The finished coil of a 160 VA transformer needs an outer covering that protects its last winding, a 115 V circuit, and holds it together while the coil is handled and pushed into the core.

In plan the bare coil measures 61.9 × 86.1 mm with corners of 18.8 mm radius. It sits between two bobbin flanges, 43.12 mm apart at the middle of the long sides and opening by 0.5° each toward front and rear. The flanges reach 31.5 mm from the centre to each side and 44.5 mm to front and rear; the covering should stay inside them. The core's iron stands 32 mm from the centre on both sides.

After assembly the whole coil is soaked in varnish and baked, so varnish must get through to the wire. In service the insulation is rated for 130 °C, in dry cabinet air at 40 °C. We make 20,000 transformers a year, with one covering each.

Varnish has to pass through this covering and heat must not soften it, so I chose adhesive glass cloth tape. The weave lets the varnish in, and the adhesive holds the turns until the bake.

The tape is wound on the coil in three overlapping turns. One layer, 0.25 mm thick, covers the winding from flange to flange and follows their slight opening toward front and rear. The middle turn laps over the other two, so no seam lies open. It forms a band 16 mm wide where the covering is 0.5 mm thick.

That band is the tightest place. The bare coil reaches 30.95 mm to each side and the band 31.45 mm. This is just inside the flange at 31.5 mm and 0.55 mm clear of the iron, so the cloth cannot rub before the flange does. A second full lap would add 0.25 mm and stand outside the flange. So would the short lap where a turn's end closes over its start: on a long side it would reach 31.7 mm. Each turn must therefore start and end at the front or rear. There the band ends 0.95 mm inside the flange's edge, or 0.7 mm at its own end lap.

The part in build123d (millimetres):

```python
"""Outer wrap. Origin on the coil's upright axis, at the floor of the core's window, 0.7 mm under the lower flange; Y runs front to rear."""

from math import radians, tan
from build123d import *

DRAFT = 0.5
SLOPE = tan(radians(DRAFT))
CORE_W = 96
STACK = 54
LEG, WINDOW_H = CORE_W / 6, CORE_W / 2
TUBE_X, TUBE_Y, TUBE_R, TUBE_H = LEG + 1.7, STACK / 2 + 1.6, 1.5, WINDOW_H - 0.4
FLANGE_X = 31.5
FLANGE_Y = 44.5
FLANGE_T = 1.5
FLANGE_Z = 0.7
ROOM_Z0, ROOM_Z1 = FLANGE_Z + FLANGE_T + FLANGE_Y * SLOPE, TUBE_H - FLANGE_T - FLANGE_Y * SLOPE
ROUNDING = 1.2  # the wire lies tight at the corners and bows 9% on the flats, so the radius grows faster than the build
CROSSOVER = 1.2  # more build outside the core, where the primary's taps cross its layers
BARRIER = (7.7, 8.1)
WRAP, WRAP_LAP, WRAP_BAND = (13.25, 13.5), 0.25, (17.8, 33.8)


def outline(*points):
    """A face within these corners, whichever way round they run."""
    face = Face(Wire.make_polygon(points))
    return face if face.normal_at().Z > 0 else Face(Wire.make_polygon(points[::-1]))


def winding_room():
    """The room between the bobbin's flanges, which opens by the draft toward front and rear."""
    with BuildPart() as room:
        with BuildSketch(Plane.YZ):
            reach = FLANGE_Y + 1
            add(outline((0, ROOM_Z0), (reach, ROOM_Z0 - reach * SLOPE), (reach, ROOM_Z1 + reach * SLOPE), (0, ROOM_Z1)))
            mirror(about=Plane.YZ)
        extrude(amount=FLANGE_X + 1, both=True)
    return room.part


def contour(build):
    """Half width, half depth and corner radius of the coil at this build."""
    head = build + CROSSOVER * min(1, build / BARRIER[0])
    return TUBE_X + build, TUBE_Y + head, TUBE_R + ROUNDING * head


def turn(inside, outside):
    """Plan of a layer that is wound round the bobbin's tube."""
    with BuildSketch() as plan:
        for (x, y, radius), mode in ((contour(outside), Mode.ADD), (contour(inside), Mode.SUBTRACT)):
            RectangleRounded(2 * x, 2 * y, radius, mode=mode)
    return plan.sketch


with BuildPart() as wrap:
    extrude(turn(*WRAP), amount=TUBE_H)
    add(winding_room(), mode=Mode.INTERSECT)
    # the middle turn of tape laps over the other two
    with BuildSketch(Plane.XY.offset(WRAP_BAND[0])):
        add(turn(WRAP[0], WRAP[1] + WRAP_LAP))
    extrude(amount=WRAP_BAND[1] - WRAP_BAND[0])

result = wrap.part
```
